The steel handle of a pair of poultry shears needs a grip on its upper face. Positions are from the shears' pivot, x toward the tips, heights from the steel.
- Steel beneath: flat. Outer edge through (−32, 18.7), (−87, 28) and (−141.3, 16.4); inner edge through (−39.5, 8.1), (−87, 16) and (−136.9, 6.5). The grip must finish flush with both.
- Ends: the steel drops toward the blade in front of a line through (−29.4, 18.7) and (−34.6, 8.1). At the tail it ends in a lug, and a latch lies on this behind a line through (−144, 3) and (−145.6, 7.2). The grip must keep off both.
- Rivets: 3.95 mm shanks at (−45, 16), (−90.5, 22) and (−136, 13.5).
- Rivet heads: 5.5 mm across, 1.2 mm high, outer faces 5 mm above the steel; they must not stand proud.
- Hand force: up to 300 N on the handle.
- Wet, greasy, washed at up to 75 °C; may fall 0.9 m.
- Quantity: 60,000 a year.

Hot water and grease call for a hard plastic that keeps its shape, and the quantity pays for a mould. I choose compression-moulded phenolic. It is brittle, so it lies flat on the steel over its whole back, and the drop still has to be tested.

The rivet heads set the thickness at 5 mm. The sides have 10° of draft from the steel upward, and the top edge is rounded by 1.8 mm for the hand. The flat back is the parting face.

Each head sits in a 5.7 mm seat, 1.2 mm deep. The middle hole is round, 4 mm, and locates the scale. The two end holes are 4.2 mm long, because shrinkage changes their distance from the middle. All three widen by 1° a side toward the steel, so the core pins draw out.

The model, in build123d:

```python
"""Lower top scale."""

from build123d import *

TAIL_Y = 0.5  # the tails meet here and stop the cut
LUG_END = -151.5


def on(a, b, x, r):
    """The corner of radius r at x on the straight from a to b."""
    return x, a[1] + (b[1] - a[1]) * (x - a[0]) / (b[0] - a[0]), r


LOWER_LUG = [(-145, 6.5, 2), (LUG_END, 5.5, 1.5), (LUG_END, TAIL_Y, 1), (-138, TAIL_Y, 1.5)]  # the latch drops in behind its end
LOWER_INSIDE = [(-137.5, 7, 4), (-87, 23.5, 147), (-30, 5, 20)]
LOWER_OUTSIDE = [(-28, 17.5, 20), (-87, 35.5, 150), (-142, 17, 7)]
SCALE, SCALE_DRAFT, SCALE_R = 5, 10, 1.8
HOLE_DRAFT = 1
LOWER_SCALE = [on(LOWER_OUTSIDE[2], LOWER_LUG[0], -144.7, 4), (-142.5, 3, 3), on(LOWER_LUG[3], LOWER_INSIDE[0], -137.8, 0),
               *LOWER_INSIDE[:2], on(*LOWER_INSIDE[1:], -39.5, 0), (-32.5, 10.5, 9), on(*LOWER_OUTSIDE[:2], -32, 0), *LOWER_OUTSIDE[1:]]
LOWER_RIVETS = [(-45, 16), (-90.5, 22), (-136, 13.5)]
RIVET_SEAT_D = 5.7
RIVET_HEAD_H, RIVET_HOLE = 1.2, 4
RIVET_SLOT = 4.2  # a scale's two end holes are this long, for its shrinkage


def rounded(corners, close=True):
    """Straights from corner to corner, each corner with its own radius."""
    with BuildLine(mode=Mode.PRIVATE) as line:
        FilletPolyline(*[(x, y) for x, y, _ in corners], radius=[r for _, _, r in (corners if close else corners[1:-1])], close=close)
    return line.wire()


def core_pins(rivets):
    """The rivet holes of a top scale, which widen toward the tang: a round one between two short slots."""
    deep = SCALE - RIVET_HEAD_H
    with BuildPart(mode=Mode.PRIVATE) as pins:
        with BuildSketch(Plane.XY.offset(deep)):
            with Locations(rivets[1]):
                Circle(RIVET_HOLE / 2)
            with Locations(*rivets[::2]):
                SlotOverall(RIVET_SLOT, RIVET_HOLE)
        extrude(amount=-deep, taper=-HOLE_DRAFT)
    return pins.part


corners = LOWER_SCALE
rivets = LOWER_RIVETS

with BuildPart() as grip:
    with BuildSketch():
        make_face(rounded(corners).edges())
    extrude(amount=SCALE)
    draft(faces().sort_by(Axis.Z)[1:-1], Plane.XY, SCALE_DRAFT)
    fillet(faces().sort_by(Axis.Z)[-1].edges(), SCALE_R)
    with Locations(*[(x, y, SCALE) for x, y in rivets]):
        Hole(RIVET_SEAT_D / 2, RIVET_HEAD_H)
    add(core_pins(rivets), mode=Mode.SUBTRACT)

result = grip.part
```
